- Cushions the inner side of a patient's calf in a rigid plastic cuff on a leg trainer.
- The cuff is 68 mm high and 3 mm thick, and its four corners are rounded to 11 mm. From its middle outward, its inner face has a 60 mm flat, then a 55° bend of 24 mm radius on each side, then a 14 mm straight end.
- Two countersunk screw heads lie flush in the flat, 24 mm either side of the middle.
- When the knee falls inward, the calf presses on the flat with 100 N.
- The leg moves with every turn, for half an hour at a time, on bare skin or cloth.
- Pads wear out and get replaced. Yearly need: 800 and spares.

Spread over the flat, 60 × 68 mm, the 100 N makes about 25 kPa. Skin bears that in passing if the foam doesn't bottom out on the screw heads, so one piece covers the whole inside of the cuff, heads included. Held for the whole half-hour it is too much, since the skin's small vessels close at about 4 kPa. The trainer's manual must say so: if a knee keeps leaning on the pad, stop and set the leg anew, and look at the skin afterwards.

I choose 6 mm of closed-cell foam, firm enough to keep at least half its thickness under 25 kPa; soft upholstery foam would go nearly flat. It still follows the bend, where its own inner radius comes down to 18 mm, and it takes little of the calf's room. Bare skin may drag on it as the leg moves, which is to be tried with patients.

The pad is as high as the cuff and ends with it, so no hard plastic edge faces the leg. Its four corners are rounded to 11 mm, since square ones would peel first. It is cut flat, shaped over a form and glued in.

The part in FreeCAD (millimetres):

```python
"""Cuff pad."""

import math
import FreeCAD as App
import Part
from FreeCAD import Vector

CUFF_H, CUFF_T, CUFF_FLAT, CUFF_R, CUFF_TURN, CUFF_TAIL, CUFF_CORNER, PAD_T = 68, 3, 60, 24, 55, 14, 11, 6


def sin(degrees):
    return math.sin(math.radians(degrees))


def cos(degrees):
    return math.cos(math.radians(degrees))


def band(start, heading, moves, thickness):
    """The section of a bent strip. Its middle line runs by moves: a length, or (angle to the left, radius)."""
    at, edges = Vector(start), ([], [])
    normal = lambda angle: Vector(-sin(angle), 0, cos(angle))
    across = lambda at, angle: Part.LineSegment(at + normal(angle) * (thickness / 2), at - normal(angle) * (thickness / 2)).toShape()
    first = across(at, heading)
    for move in moves:
        if isinstance(move, tuple):
            turn, radius = move[0], math.copysign(move[1], move[0])
            centre = at + normal(heading) * radius
            for found, off in zip(edges, (thickness / 2, -thickness / 2)):
                found.append(Part.Arc(*(centre + normal(heading + turn * k / 2) * (off - radius) for k in range(3))).toShape())
            heading += turn
            at = centre - normal(heading) * radius
        else:
            to = at + Vector(cos(heading), 0, sin(heading)) * move
            for found, off in zip(edges, (thickness / 2, -thickness / 2)):
                found.append(Part.LineSegment(at + normal(heading) * off, to + normal(heading) * off).toShape())
            at = to
    last = across(at, heading)
    return Part.Face(Part.Wire([*edges[0], last, *edges[1][::-1], first]))


def cuff_layer(start, thickness):
    """A layer of the cuff, from this far off its back; it is hollow toward +z."""
    radius = CUFF_R + CUFF_T - start - thickness / 2
    tip = Vector(-CUFF_FLAT / 2 - radius * sin(CUFF_TURN) - CUFF_TAIL * cos(CUFF_TURN), 0, CUFF_R + CUFF_T - radius * cos(CUFF_TURN) + CUFF_TAIL * sin(CUFF_TURN))
    section = band(tip, -CUFF_TURN, [CUFF_TAIL, (CUFF_TURN, radius), CUFF_FLAT, (CUFF_TURN, radius), CUFF_TAIL], thickness)
    layer = section.translated(Vector(0, -CUFF_H / 2, 0)).extrude(Vector(0, CUFF_H, 0))
    corners = [e for e in layer.Edges if abs(e.Length - thickness) < 0.01 and abs(abs(e.CenterOfMass.x) + tip.x) < 0.01]
    return layer.makeFillet(CUFF_CORNER, corners)


pad = cuff_layer(CUFF_T, PAD_T)

result = pad
Part.show(result)
```
